Each burner of a glass-topped cooker needs a body that holds its jet, brings in gas and supports the glass. Heights are from the top of the rail it stands on, positions from the burner's centre.

- Rail: hole of 44, with 3.5 mm screws from below, 28 to front and back.
- Glass: from height 4.5 to 10.5, hole of 84. It may touch only soft seals. The lower seal is 96 across and 2 thick when squeezed, with about 200 N.
- Steel collar above the glass: seats at height 12.5, with screws 28 to left and right.
- Burner head: its mixing tube opens 8.3 below the rail. The jet's tip belongs about 9 under it.
- Jet: M6 × 0.75, standing 3.5 above its seat.
- Gas at 2.75 kPa: 6 mm tube with M10 × 1 nut, from behind, 34.5 below the rail.
- Electrode: 5 mm ceramic, 35 out on a diagonal.
- 140 °C.
- 500,000 a year.

So many interfaces in one piece, half a million times a year, point to die casting. I use A380 aluminium, which stands 140 °C and takes threads.

A 42 mm bowl hangs through the rail. Its jet seat is 21 mm below the rail, so the jet's tip is 9.2 mm under the mixing tube. Two 8 mm holes in the floor admit air. A keel below holds the gas port and the passage to the jet, with the port's mouth 20 mm behind centre.

Around the bowl a 2.5 mm flange rests on the rail. Spokes join it to a 96 mm rim that carries the lower seal. Four posts pass through the glass's hole to height 12.5. The collar seats on them, so they set the seals' squeeze, and tighter screws cannot load the glass further. Two posts take the collar's screws and two the rail's.

Walls are near 2 mm, with draft, except in the keel. Only the gas port and jet seat are machined and tapped.

The keel is over 14 mm thick. Cast solid, it would be porous inside, and drilling the port and the jet's hole could open a way for gas to leak. So the die cores both. The port's core is 8 mm wide for the first 10 mm and 5 mm wide on to a depth of 14.5 mm, so that metal stays for the olive's cone and the tube's seat. The jet's is 4.3 mm wide and 14.5 mm deep. That leaves about 0.5 mm a side to drill, and some 3 mm between the cores for the 4 mm gas way. Up to about 7 mm of metal stays round them and may still hold pores, so every finished cup is tested for leaks, with air at 15 kPa.

The part in FreeCAD (millimetres):

```python
"""Burner cup."""

import math
import FreeCAD as App
import Part
from FreeCAD import Vector

TOP = 837
T = 0.5
KNOB_Z = 802
GLASS_T = 6
GLASS_Z = 841
GLASS_TOP = GLASS_Z + GLASS_T
RAIL_Z = TOP - T
CUP_D, CUP_DEEP, CUP_FLANGE, CUP_RIM, CUP_SCREW_R, CUP_PORT_Y, JET_Z = 42, 28, 2.5, 48, 28, 20, -21
SEAL_T = 1.6
SEAL_BEAD = 0.8
COLLAR_Z = GLASS_TOP + SEAL_T + SEAL_BEAD / 2  # the glass lies between two seals, whose beads are squeezed by half
CUP_NECK, CUP_PORT_Z = COLLAR_Z - RAIL_Z, KNOB_Z - RAIL_Z
ELECTRODE_R = 35
ELECTRODE_ANGLE = 45
ELECTRODE_D = 5
ELECTRODE_AT = (ELECTRODE_R * math.cos(math.radians(ELECTRODE_ANGLE)), ELECTRODE_R * math.sin(math.radians(ELECTRODE_ANGLE)))
PORT_THREAD, PORT_DRILL, PORT_DEEP, PORT_TAPPED, GAS_WAY = 10, 9, 10.5, 9, 4  # standard M10x1 olive port for 6 mm tube
OLIVE_D = 8
CONE_ANGLE = 60
SOCKET_D = 6.1
TUBE_SEAT = 15
DRILL_POINT = math.tan(math.radians(31))
CONE_TOP = PORT_DEEP + (PORT_DRILL - OLIVE_D) / 2 * DRILL_POINT
CONE_TIP = CONE_TOP + OLIVE_D / 2 / math.tan(math.radians(CONE_ANGLE / 2))
CONE_END = CONE_TIP - SOCKET_D / 2 / math.tan(math.radians(CONE_ANGLE / 2))
JET_THREAD, JET_DRILL, JET_TAPPED, JET_DEEP = 6, 5.3, 6, 15  # M6x0.75 seat of a standard jet
SIDES = (1, -1)
ORIGIN, X, Z = Vector(0, 0, 0), Vector(1, 0, 0), Vector(0, 0, 1)


def placed(body, places):
    """Copies of a body at the given points."""
    return [body.translated(Vector(*place)) for place in places]


def holes(d, places, reach=4):
    """Drills to cut with, centred on the given points."""
    return placed(Part.makeCylinder(d / 2, 2 * reach, Vector(0, 0, -reach)), places)


def turned(*profile):
    """A round body about z, from its (radius, z) corners."""
    points = [Vector(r, 0, z) for r, z in profile]
    return Part.Face(Part.makePolygon(points + points[:1])).revolve(ORIGIN, Z, 360)


def gas_port(deep):
    """The room of an M10x1 tube port, down from z = 0: thread, cone for the olive, socket for the tube's end, gas way."""
    seat = TUBE_SEAT + (SOCKET_D - GAS_WAY) / 2 * DRILL_POINT
    return turned((0, 1), (PORT_THREAD / 2, 1), (PORT_THREAD / 2, -PORT_TAPPED), (PORT_DRILL / 2, -PORT_TAPPED), (PORT_DRILL / 2, -PORT_DEEP), (OLIVE_D / 2, -CONE_TOP),
                  (SOCKET_D / 2, -CONE_END), (SOCKET_D / 2, -TUBE_SEAT), (GAS_WAY / 2, -seat), (GAS_WAY / 2, -deep), (0, -deep - GAS_WAY / 2 * DRILL_POINT))


def jet_seat(deep):
    """The room of a tapped seat for a jet, down from z = 0."""
    return turned((0, 1), (JET_THREAD / 2, 1), (JET_THREAD / 2, -JET_TAPPED), (JET_DRILL / 2, -JET_TAPPED), (JET_DRILL / 2, -deep), (0, -deep - JET_DRILL / 2 * DRILL_POINT))


def rounded(width, length, corner, z):
    """A rectangle with round corners, centred on the z axis."""
    x, y = width / 2 - corner, length / 2 - corner
    centres = [(x, y), (-x, y), (-x, -y), (x, -y)]
    arcs = [Part.makeCircle(corner, Vector(cx, cy, z), Z, 90 * i, 90 * i + 90) for i, (cx, cy) in enumerate(centres)]
    edges = []
    for arc, following in zip(arcs, arcs[1:] + arcs[:1]):
        edges += [arc, Part.makeLine(arc.valueAt(arc.LastParameter), following.valueAt(following.FirstParameter))]
    return Part.Wire(edges)


def keel():
    """The keel for the gas port and the jet, drafted by 1 degree."""
    deep = 7 - CUP_PORT_Z
    draft = deep * math.tan(math.radians(1))
    width, length, corner = 15.6, CUP_PORT_Y + 7.2, 1.5
    top = rounded(width, length, corner, 0)
    bottom = rounded(width - 2 * draft, length - 2 * draft, corner - draft, -deep)
    return Part.makeLoft([top, bottom], True, True).translated(Vector(0, CUP_PORT_Y / 2 - 3, 0))


def bar(length, width):
    """A bar of the flange, centred on the z axis."""
    return Part.makeBox(length, width, CUP_FLANGE, Vector(-length / 2, -width / 2, 0))


def cup_casting():
    """z = 0 is the flange's seat on the rail; its rim carries the lower seal, and the glass touches no metal."""
    r = CUP_D / 2
    rim = Part.makeCylinder(CUP_RIM, CUP_FLANGE).cut(Part.makeCylinder(CUP_RIM - 8, CUP_FLANGE))
    rim = rim.cut(bar(2 * CUP_RIM + 2, 8))
    flange = rim.multiFuse([
        Part.makeCylinder(r + 4, CUP_FLANGE),
        bar(2 * CUP_RIM, 8),  # land for the gate
        bar(2 * CUP_RIM - 8, 14),
        bar(14, 2 * CUP_RIM - 8),
        bar(CUP_RIM - 8, 12).translated(Vector(CUP_RIM / 2, 0, 0)).rotated(ORIGIN, Z, ELECTRODE_ANGLE),
    ]).removeSplitter()
    across = [(s * CUP_SCREW_R, 0) for s in SIDES]
    along = [(0, s * CUP_SCREW_R) for s in SIDES]
    cup = turned((0, -CUP_DEEP), (r - 2.5, -CUP_DEEP), (r - 1, 1.5 - CUP_DEEP), (r, 0), (r + 0.6, 0), (r + 0.2, CUP_NECK), (0, CUP_NECK))
    bosses = placed(turned((0, 0), (4.5, 0), (4, CUP_NECK), (0, CUP_NECK)), across + along)
    body = flange.fuse(cup).fuse(keel()).multiFuse(bosses).removeSplitter()
    # for the collar's screws
    body = body.cut(placed(turned((0, 0), (1.25, 0), (1.55, CUP_NECK), (0, CUP_NECK)), across))
    # for the screws from under the rail
    body = body.cut(placed(turned((0, 0), (1.55, 0), (1.3, 9.5), (0, 9.5)), along))
    body = body.cut(turned((0, JET_Z), (5, JET_Z), (5.5, 2 - CUP_DEEP), (r - 4, 2 - CUP_DEEP), (r - 3, 3 - CUP_DEEP), (r - 1.7, CUP_NECK), (0, CUP_NECK)))
    body = body.cut(holes(ELECTRODE_D + 0.2, [ELECTRODE_AT]))
    body = body.cut(holes(8, [(s * 12.3, 0, -CUP_DEEP) for s in SIDES]))  # primary air
    # the die's cores for the gas port and the jet's hole, which leave about 0.5 a side to drill
    port_core = turned((0, 1), (4.1, 1), (3.9, -10), (2.55, -10), (2.45, -14.5), (0, -14.5))
    body = body.cut(port_core.rotated(ORIGIN, X, -90).translated(Vector(0, CUP_PORT_Y, CUP_PORT_Z)))
    return body.cut(turned((0, 1), (2.25, 1), (2.05, -14.5), (0, -14.5)).translated(Vector(0, 0, JET_Z)))


# The casting, drilled and tapped; every cup is then tested for leaks
result = (
    cup_casting()
    .cut(gas_port(CUP_PORT_Y).rotated(ORIGIN, X, -90).translated(Vector(0, CUP_PORT_Y, CUP_PORT_Z)))
    .cut(jet_seat(JET_DEEP).translated(Vector(0, 0, JET_Z)))
    .removeSplitter()
)
Part.show(result)
```
